We need a shaft for the heel of a pallet truck's fork frame. The lift's rocking tube turns on it through 47°, some 500,000 times, on two lined bushes.

All positions are from the truck's centre line along the shaft. The two steel cheeks that hold it lie from 290 to 315.4 on each side, with bores of 35. The bushes, also 35 bore, are centred at ±275 and 26 long. Each presses on the shaft with 29 kN at full load. The tube between them has a 37 mm bore.

The shaft goes in from one side after the tube is in place, and must come out again for new bushes. It may not wander sideways. Nothing may reach beyond ±344, where the body's opening begins to get close. Dry indoor air, some dust. The yearly need is 300.

Lined bushes want a hard, smooth partner, so I start from hardened and ground shafting and saw it to 660. It is ground down to 34.95, which lets it slide through cheeks and bushes.

Strength is no trouble at this diameter. From bush centre to cheek centre is 27.7 mm, so 29 kN gives 0.8 kN·m. Over 4,190 mm³ that is about 190 MPa, moderate for hardened steel.

Stiffness is the weak spot. With ends free to tilt, the shaft would bow by 2.0 mm over the 550 between the bushes, and the tube leaves it only 1.0. The cheeks prevent that. With 0.05 of play in 25.4 of thickness they grip the shaft at a slope of 0.002, and the bend from there to the bushes adds 0.0005. So it bows by 0.0025 x 550 / 4, or 0.34 mm, and clears the tube. Across the 26 of a bush the slope comes to 0.06 mm, little more than the play, and the tube bends the same way, which takes up part of it. At full load the bushes still bear hardest toward the cheeks and will wear there first, so that is where to look when judging whether new ones are due. Shaft and tube stay as drawn.

A plain shaft with no shoulder can go in or out from either side. What holds it is an 8 mm cross hole near each end, at ±320, for a spring pin just outside each cheek. That leaves half a millimetre of play a side. The holes are drilled with carbide because the surface is hard, and they lie outside the loaded length. The ends stop at ±330, well inside the limit, with a 0.4 mm chamfer to enter the bushes without scraping their lining.

The model, in FreeCAD:

```python
"""Rocker shaft."""

import FreeCAD as App
import Part
from FreeCAD import Vector

T25 = 25.4
SIDES = (-1, 1)  # right, left
HEEL_CHEEK_Y = 290
ROCKER_SHAFT_D, ROCKER_SHAFT_L, ROCKER_PIN = 35, 660, (8, 50)
ROCKER_PIN_Y = HEEL_CHEEK_Y + T25 + ROCKER_PIN[0] / 2 + 0.5  # a spring pin outside each cheek holds the shaft
PIN_PLAY = 0.05
Y = Vector(0, 1, 0)

d = ROCKER_SHAFT_D
length = ROCKER_SHAFT_L
pin = ROCKER_PIN[0]
place = ROCKER_PIN_Y

shaft = Part.makeCylinder((d - PIN_PLAY) / 2, length, Vector(0, 0, -length / 2))
shaft = shaft.makeChamfer(0.4, [e for e in shaft.Edges if isinstance(e.Curve, Part.Circle)])
for s in SIDES:
    shaft = shaft.cut(Part.makeCylinder(pin / 2, 2 * d, Vector(0, -d, s * place), Y))

result = shaft
Part.show(result)
```
